An excavator's boom is a welded box, 130 mm wide, with 4.8 mm sides. At its foot it turns on a pin in a steel sleeve that runs across the box. When the boom is swung against an obstacle, that sleeve tries to tear out of the sides. This part reinforces one side.

From the pin's axis, x along the boom and y up:

- Sleeve: 63.5 mm outside.
- Boom's side: rounded at 45 mm about the pin; lower edge through (170, 22), then rising at 20°; upper edge through (70, 71), then rising at 28°.
- The fork that holds the boom is 172 mm wide inside.
- Side load: 11 kNm at the foot, or about 80 kN along the boom in each side.
- 600 a year.

Beside the sleeve's hole each boom side keeps only 2 × 13 mm of plate. At 4.8 mm thick, 80 kN would put about 640 MPa on it, far over the 355 of S355. A second plate of 9.5 mm makes 14.3 mm in all and brings this down to about 215 MPa.

It lies on the outside of the box, where it can be welded all round. The fork leaves 21 mm on each side, so 11 mm remains.

The plate is laser-cut S355. Round the pin it has the same 45 mm radius as the boom. Further on, its edges draw in from the boom's only slowly: the ledge for the weld reaches 5 mm at about x = 42 on the upper edge and x = 120 on the lower. Up to there, and round the pin, where the edges lie flush, a 5 mm fillet would have no room. So the plate's edge against the boom's side has a 5 mm bevel, which is filled with weld. The bevel runs round the pin between the corners at (70, 63) and (170, 30), where the ledge is over 7 mm wide and a plain fillet takes over. A plate drawn in by 5 mm would need no bevel, but would keep only 8 mm beside the hole, and the 215 MPa would rise to about 290.

The bevel makes the plates left and right. The model is the right one; the left is its mirror image, cut from the same blank and bevelled on the other face. The boom's drawing uses one plate on both sides, so its designer is asked to take the mirrored one on the left.

The plate runs about 230 mm along the boom and ends in a slanted edge with rounded corners, so the load passes into the thin side gradually. The hole is 63.9 mm, for a sleeve that slides in.

The part in build123d (millimetres):

```python
"""Right foot cheek. Its face at z = 0 lies against the boom's side; the left one is its mirror image."""

import cmath
import math
from build123d import *

T10 = 9.53
SLIP = 0.4  # play of a boss or tube in the plate that it is welded into
SLEEVE = {30: 53.975, 35: 63.5, 50: 88.9}  # stock tube
BEVEL = 5  # filled with weld, where the boom's side leaves no ledge for a fillet


def xy(point):
    return (point.real, point.imag)


def boss(centre, radius):
    """A corner of an outline that runs round this centre."""
    return (*(centre if isinstance(centre, tuple) else xy(complex(centre))), 0, radius)


def outline(*corners):
    """A face through corners (x, y), rounded corners (x, y, radius) and, counter-clockwise, bosses."""
    nodes = [(complex(*c[:2]), *(*c[2:], 0, 0)[:2]) for c in corners]
    ways = [cmath.rect(1, cmath.phase(b - a) - math.asin((rb - ra) / abs(b - a))) for (a, _, ra), (b, _, rb) in zip(nodes, nodes[1:] + nodes[:1])]
    turns = []
    for (centre, rounding, radius), before, after in zip(nodes, ways[-1:] + ways, ways):
        back = rounding * math.tan(abs(cmath.phase(after / before)) / 2)
        turns.append((centre - (1j * radius + back) * before, before, centre - (1j * radius - back) * after))
    edges = []
    for (start, way, end), (following, _, _) in zip(turns, turns[1:] + turns[:1]):
        if abs(end - start) > 1e-6:
            edges.append(Edge.make_tangent_arc(xy(start), xy(way), xy(end)))
        if abs(following - end) > 1e-6:
            edges.append(Edge.make_line(xy(end), xy(following)))
    return Face(Wire(edges))


def holes(diameter, *centres):
    """Takes round holes out of the open sketch."""
    with Locations(*[c if isinstance(c, tuple) else xy(complex(c)) for c in centres]):
        Circle(diameter / 2, mode=Mode.SUBTRACT)


with BuildPart() as part:
    with BuildSketch():
        add(outline(boss(0, 45), (170, 30), (70, 63)))
        holes(SLEEVE[35] + SLIP, 0)
    extrude(amount=T10)
    # All edges round the pin, but not the one that the rest of the plate joins
    chamfer(part.faces().sort_by(Axis.Z)[0].outer_wire().edges().sort_by(Axis.X)[:-1], BEVEL)
    with BuildSketch():
        add(outline((170, 30), (235, 65, 15), (205, 130, 15), (70, 63)))
    extrude(amount=T10)

result = part.part
```
